A drone's battery is a drawer that slides in at the tail; this is the open box under its lid, 200,000 a year. The tunnel is 31 mm wide and 15.5 high at the mouth, 75.8 deep, and closes in by 0.55 degrees on every side. Rails 1.3 wide and 2.1 high fill its lower corners, from 2 mm inside the mouth to the inner end, to refuse an upside-down pack. The floor has a window 14.6 mm wide, from 8.1 to 12.1 mm inside the mouth; the pack should click in with about 6 N and out with 8 N. Below the mouth an 18 mm wide notch is free for fingers. Inside go a 25 x 60 x 10 mm cell of 28 g, its long edges rounded to 1.5 mm and the inner 3 mm of its length only a sealed end, 20 wide and 1 thick, level with its underside; and, at the inner end, a 26.4 x 13.6 mm charging board that gets warm. Its USB-C port, 8.94 mm wide in an opening of 9.2, and its 8 mm power socket face that end, 6.5 and 6 mm either side of the middle.

The walls follow the tunnel with 0.2 mm of play, so the pack enters loosely and fits closely only at the end. ABS, injection moulded 1.1 mm thick, is stiff enough to guard a soft cell and springy enough for a latch.

The latch is a tongue cut free in the floor, 14 mm wide and 14.6 long. Its bump is 1.15 mm high and has to sink 0.95. At 13 mm from the root that is 1.5 x 1.1 x 0.95 / 13² = 0.9 % strain, which ABS bears often. The ramp is 40 degrees going in and 50 coming out, so pulling is harder than pushing.

Bevels of 3.3 mm on the lower edges clear the rails. The upper edges stay square and strike them if the pack is turned over.

A grip tab 17 mm wide hangs below the tail end. Ribs hold the cell and the board off the floor, and three slots under the charger let air in.

The part in build123d (millimetres):

```python
"""Battery tray, drawn where it lies in the drone: z up, x = 0 in the middle, the tunnel's mouth at y = 47.7 and its inner end at y = -28.1."""

import math
from build123d import *

DRAFT = 1.0  # degrees
FINE_DRAFT = 0.6  # on the case's walls, grip tab, ribs and ports
BOND = 0.05  # glue line under the cell, and the free gap at the pack's inner end
TAIL_Y = 47.7
FLOOR_Z = 12.4
TUNNEL_END = -28.1
TUNNEL_X = 15.5
TUNNEL_Z = (13.6, 29.1)
TUNNEL_DRAFT = 0.55
KEY_BEVEL = 3.3
GRIP_X = 8.6
GRIP_Z = 6
PACK_PLAY, PACK_WALL, PACK_LID = 0.2, 1.1, 1.1
CELL = (25, 60, 10)
CELL_Y = 16.3
CELL_Z = 16.5
LATCH_ROOT, LATCH_TIP, LATCH_W, LATCH_BUMP, LATCH_RAMPS = 25.4, 40, 14, 1.15, (40, 50)  # ramps: going in, coming out
CHARGE_BOARD = (26.4, 13.6, 0.8)
CHARGE_AT = (0, -20, 22.4)
PACK_VENTS, PACK_VENT_PITCH = (7, 1.3), 2.8
USB_X = 6.5
USB_W = 9.2
CONTACT_X = -6
CONTACT_PITCH = 4


def tan(degrees):
    return math.tan(math.radians(degrees))


def both(half):
    """A whole outline, anticlockwise, from its +x half."""
    return [*half, *[(-x, y) for x, y in half[::-1] if x]]


def rect(x0, x1, y0, y1):
    return [(x0, y0), (x1, y0), (x1, y1), (x0, y1)]


def around(x, y, w, d):
    return rect(x - w / 2, x + w / 2, y - d / 2, y + d / 2)


def inset(points, by):
    """An anticlockwise outline moved inward, by one amount or by one for each edge."""
    by = by if isinstance(by, list) else [by] * len(points)
    ways = [(Vector(*b) - Vector(*a)).normalized() for a, b in zip(points, points[1:] + points[:1])]
    moved = []
    for k, (x, y) in enumerate(points):
        u, v = ways[k - 1], ways[k]
        turn = u.X * v.Y - u.Y * v.X
        moved.append((x + (by[k - 1] * v.X - by[k] * u.X) / turn, y + (by[k - 1] * v.Y - by[k] * u.Y) / turn))
    return moved


def rim(points, z, r=0):
    """An outline at height z, its corners rounded to r."""
    corners = [Vector(x, y, z) for x, y in points]
    if not r:
        return Wire.make_polygon(corners)
    arcs = []
    for before, corner, after in zip(corners[-1:] + corners, corners, corners[1:] + corners[:1]):
        u, v = (before - corner).normalized(), (after - corner).normalized()
        cut = r / tan(u.get_angle(v) / 2)
        arcs.append((corner + u * cut, -u, corner + v * cut))
    return Wire([edge for arc, following in zip(arcs, arcs[1:] + arcs[:1]) for edge in (Edge.make_tangent_arc(*arc), Edge.make_line(arc[2], following[0]))])


def drafted(points, root, tip, lean=DRAFT, r=0):
    """An outline at height root, raised or sunk to tip, narrowing by its draft."""
    narrow = abs(tip - root) * tan(lean)
    return Solid.make_loft([rim(points, root, r), rim(inset(points, narrow), tip, r and max(r - narrow, 0.2))], ruled=True)


def across(profile, half=60):
    """A side profile (y, z), run right across the drone."""
    return Solid.extrude(Face(Wire.make_polygon([(-half, y, z) for y, z in profile])), (2 * half, 0, 0))


def pair(*shapes):
    """Shapes on the +x side, with their mirror images."""
    return [*shapes, *[shape.mirror(Plane.YZ) for shape in shapes]]


def one(shape):
    return shape.solids().sort_by(SortBy.VOLUME)[-1]


def tunnel(play=0.0, start=TUNNEL_END, end=TAIL_Y + 1, side_lean=0.0):
    """The battery's tunnel, which tapers toward the nose; with play, the pack."""
    def section(y):
        less = play + (TAIL_Y - y) * tan(TUNNEL_DRAFT)
        x, z0, z1 = TUNNEL_X - less, TUNNEL_Z[0] + less, TUNNEL_Z[1] - less
        return Wire.make_polygon([(u, y, z) for u, z in both([(x - (z1 - z0) * tan(side_lean), z0), (x, z1)])])
    return Solid.make_loft([section(start), section(end)], ruled=True)


def tunnel_corner(outline, play, start, end):
    """An outline (inward, upward) run along the +x lower corner of the tunnel; with play, of the pack."""
    def section(y):
        less = play + (TAIL_Y - y) * tan(TUNNEL_DRAFT)
        return Wire.make_polygon([(TUNNEL_X - less - u, y, TUNNEL_Z[0] + less + v) for u, v in outline])
    return Solid.make_loft([section(start), section(end)], ruled=True)


PACK_FRONT = TUNNEL_END + BOND
LATCH_Z = TUNNEL_Z[0] + PACK_PLAY + (TAIL_Y - LATCH_TIP) * tan(TUNNEL_DRAFT)


def pack(wall=0.0):
    """The pack's case, drafted toward its floor."""
    return one(tunnel(PACK_PLAY + wall, PACK_FRONT - 1, TAIL_Y + 1, FINE_DRAFT) & drafted(inset(rect(-30, 30, PACK_FRONT, TAIL_Y + 0.2 * (not wall)), wall), TUNNEL_Z[1], 10, FINE_DRAFT))


def pack_bevels(wall=0.0):
    """Along the pack's lower edges, up to its end wall: they pass the tunnel's rails."""
    size = KEY_BEVEL + 1.3 * wall + 1
    bevel = tunnel_corner([(-1, -1), (size, -1), (-1, size)], PACK_PLAY, PACK_FRONT - 1, TAIL_Y)
    return pair(bevel if wall else bevel & drafted(rect(0, 20, -40, TAIL_Y - 1.2), FLOOR_Z, 20))


def pack_room(wall=PACK_WALL):
    return one(pack(wall).cut(*pack_bevels(wall)))


def latch_bump():
    """Side profile (y, z), from the ramp that leads in to the one that holds."""
    rise, (going_in, coming_out) = LATCH_BUMP + 0.2, map(tan, LATCH_RAMPS)
    heel = LATCH_TIP - 0.1 - rise / coming_out
    return [(heel - 0.6 - rise / going_in, LATCH_Z + 0.2), (heel - 0.6, LATCH_Z - LATCH_BUMP), (heel, LATCH_Z - LATCH_BUMP), (LATCH_TIP - 0.1, LATCH_Z + 0.2)]


def pack_vents(z):
    """Three slots in line with the charger, which let air through floor and lid."""
    with BuildSketch(Plane.XY.offset(z), mode=Mode.PRIVATE) as vents:
        with Locations((USB_X, CHARGE_AT[1] + 0.5)), GridLocations(PACK_VENT_PITCH, 1, 3, 1):
            SlotOverall(*PACK_VENTS, rotation=90)
    return vents.sketch


def weld_z(y):
    return TUNNEL_Z[1] - PACK_PLAY - PACK_LID - (TAIL_Y - y) * tan(TUNNEL_DRAFT)


def lid_seat(lower=0.0, back=TAIL_Y - PACK_WALL):
    """All above the plane on which the lid is welded."""
    z = lambda y: weld_z(y) - lower
    return across([(-60, z(-60)), (back, z(back)), (back + 0.1, 35), (-60, 35)])


def pack_ports():
    top = CHARGE_AT[2] + CHARGE_BOARD[2]
    return [drafted(around(x, PACK_FRONT + 0.5, w + 0.1, 2.4), TUNNEL_Z[1], top - 0.1, FINE_DRAFT) for x, w in ((USB_X, USB_W), (CONTACT_X, CONTACT_PITCH + 4.2))]


def board_props():
    return [(side * (CHARGE_BOARD[0] / 2 - 0.6), CHARGE_AT[1] + y) for side in (1, -1) for y in (-3.5, 4)]


with BuildPart() as tray:
    add(pack())
    add(drafted(rect(-GRIP_X, GRIP_X, TAIL_Y - 1.6, TAIL_Y + 0.04), TUNNEL_Z[0] + 0.8, GRIP_Z, FINE_DRAFT))
    add([pack_room(), lid_seat(0.02), *pack_ports()], mode=Mode.SUBTRACT)
    # latch: a tongue in the floor with a ramped bump
    add(across(latch_bump(), LATCH_W / 2 - 0.5))
    with BuildSketch(Plane.XY.offset(LATCH_Z - 1)):
        Polygon(*both([(LATCH_W / 2, LATCH_TIP), (LATCH_W / 2, LATCH_ROOT), (LATCH_W / 2 + 1.1, LATCH_ROOT), (LATCH_W / 2 + 1.1, LATCH_TIP + 1.1)]), align=None)
    extrude(amount=3, mode=Mode.SUBTRACT)
    # ribs under the cell and the board, and a stub at either side between them
    floor = TUNNEL_Z[0] + 1.4
    add(pair(drafted(around(9.2, CELL_Y, 1.1, CELL[1] - 4), floor - 0.3, CELL_Z - BOND, FINE_DRAFT) - tunnel(PACK_PLAY + 0.4).moved(Pos(0, 0, -14.2))))
    add([drafted(around(x + math.copysign(0.3, x), y, 2.6, 1.3), floor, CHARGE_AT[2], FINE_DRAFT) for x, y in board_props()])
    add(pair(drafted(around(12.3, CHARGE_AT[1] + CHARGE_BOARD[1] / 2 + 0.7, 3.6, 1.3), floor, CHARGE_AT[2] + 2.5, FINE_DRAFT)))
    add(pack_bevels(), mode=Mode.SUBTRACT)
    extrude(pack_vents(TUNNEL_Z[0]), amount=3, mode=Mode.SUBTRACT)

result = tray.part
```
